- Closes the front of the bottom cutter's opening in a moulder, and comes off whenever the cutterhead is changed.
- Datum: the cutter's axis where it crosses the body's flat front face.
- The opening is 124 mm wide and reaches 69 mm below the axis.
- The cutter sweeps 115 mm. It can be set from 7 mm below to 2 mm above the datum, and forward until its end is level with the face.
- The spindle's nut, 58 mm across, and its end then stand up to 44 mm out of the face.
- Room: an apron wall 70 mm to the left; the bed's surface 57.5 mm above.
- On the right, from 36 mm outward and 9.5 mm upward, a sliding table's front is level with the face and must not be touched.
- Chips strike the inside at 36 m/s.
- 360 a year.

The cover must reach round a spindle end that stands 44 mm out, yet be easy to lift off. A sand-cast aluminium dome on a flange does that in one light piece, and 360 a year justifies a pattern but no die.

The flange is 8 mm thick, 154 mm wide and 133 mm high, and laps the opening on both sides and below. The dome rises 46 mm from it with walls of 6 to 7 mm. Its hollow is 48 mm deep, which leaves 4 mm in front of the spindle. The sides taper so that the pattern draws.

Only the back is faced, from 2 mm of stock. Two reliefs are milled there. A 120 mm wide slot, 3 mm deep, follows the cutter's height range and keeps 3 mm off the head at its foremost setting. A 1 mm step at the upper right clears the table.

Three M6 screws hold it, two below and one at the right, where the flange extends beyond the dome.

CAD program (CadQuery, mm):

```python
"""Bottom cover."""

import math
import cadquery as cq

CLEARANCE = {3: 3.4, 4: 4.5, 5: 5.5, 6: 6.6, 8: 9, 10: 11, 12: 13.5, 16: 17.5}
DRAFT = 1.1

BED_Z = 800
CUT_R = 57.5
BOTTOM_Z = BED_Z - CUT_R
BOTTOM_RANGE = (-7, 2)
LIP = 36  # half the gap in the bed at the bottom cutter
INFEED_SEAT_Z = 752
BOTTOM_COVER_SCREWS = [(-55, -65), (70, -65), (75, -8)]
COVER_PLATE_T = 8
DOME_DEPTH = 46
BOTTOM_COVER, COVER_STOCK, HEAD_RELIEF = ((-68, 86), (-78, 55)), 2, 3
CUTTER_WELL_D = 2 * CUT_R + 5


def rectangle(us, vs, radius, y=0):
    """A rounded rectangle for the XZ workplane, set at y."""
    centre = cq.Vector(sum(us) / 2, sum(vs) / 2, -y)
    return cq.Sketch().rect(us[1] - us[0], vs[1] - vs[0]).vertices().fillet(radius).moved(cq.Location(centre))


def domed_cover(xs, zs, radius, foot, top, width, corner):
    """As cast: a plate whose back is milled to y = 0, and its bulge over the arbor nut."""
    def arch(inset, rise, y):
        half = width / 2 - inset
        return rectangle((-half, half), (foot + rise, top - inset), max(corner - inset, 6), y)

    crown = -COVER_PLATE_T - DOME_DEPTH
    half = width / 2
    plate = (
        cq.Workplane("XZ", origin=(0, COVER_STOCK, 0))
        .placeSketch(rectangle(xs, zs, radius))
        .extrude(COVER_STOCK + COVER_PLATE_T, taper=DRAFT)
    )
    bulge = cq.Workplane("XZ").placeSketch(arch(0, 0, -COVER_PLATE_T), arch(6, 3, crown)).loft()
    hollow = cq.Workplane("XZ").placeSketch(arch(6, 6, COVER_STOCK), arch(12, 9, crown + 6)).loft()

    def rim(y):
        """The edges of the bulge or its hollow that lie at y."""
        return cq.selectors.BoxSelector((-half - 1, y - 0.5, foot - 1), (half + 1, y + 0.5, top + 1))

    return (
        plate.union(bulge)
        .edges(rim(-COVER_PLATE_T) + rim(crown))
        .fillet(3)
        .cut(hollow)
        .edges(rim(crown + 6))
        .fillet(3)
    )


def table_relief():
    """Keeps the bottom cover clear of the infeed table."""
    xs = (LIP - 8, BOTTOM_COVER[0][1] + 10)
    zs = (INFEED_SEAT_Z - BOTTOM_Z, BOTTOM_COVER[1][1] + 10)
    return cq.Workplane("XZ").placeSketch(rectangle(xs, zs, 8)).extrude(1)


def head_relief():
    """Keeps the bottom cover 3 mm off the cutterhead at the end of its axial setting"""
    return (
        cq.Workplane("XZ")
        .center(0, sum(BOTTOM_RANGE) / 2)
        .slot2D(BOTTOM_RANGE[1] - BOTTOM_RANGE[0] + CUTTER_WELL_D, CUTTER_WELL_D, 90)
        .extrude(HEAD_RELIEF)
    )


milled = cq.Workplane("XZ").rect(400, 400).extrude(-2 * COVER_STOCK)
screw_holes = (
    cq.Workplane("XZ")
    .pushPoints(BOTTOM_COVER_SCREWS)
    .circle(CLEARANCE[6] / 2)
    .extrude(COVER_PLATE_T)
)

cover = (
    domed_cover(*BOTTOM_COVER, 3, -52, 51, 126, 6)
    .cut(milled)
    .cut(table_relief())
    .cut(head_relief())
    .cut(screw_holes)
)

result = cover
```
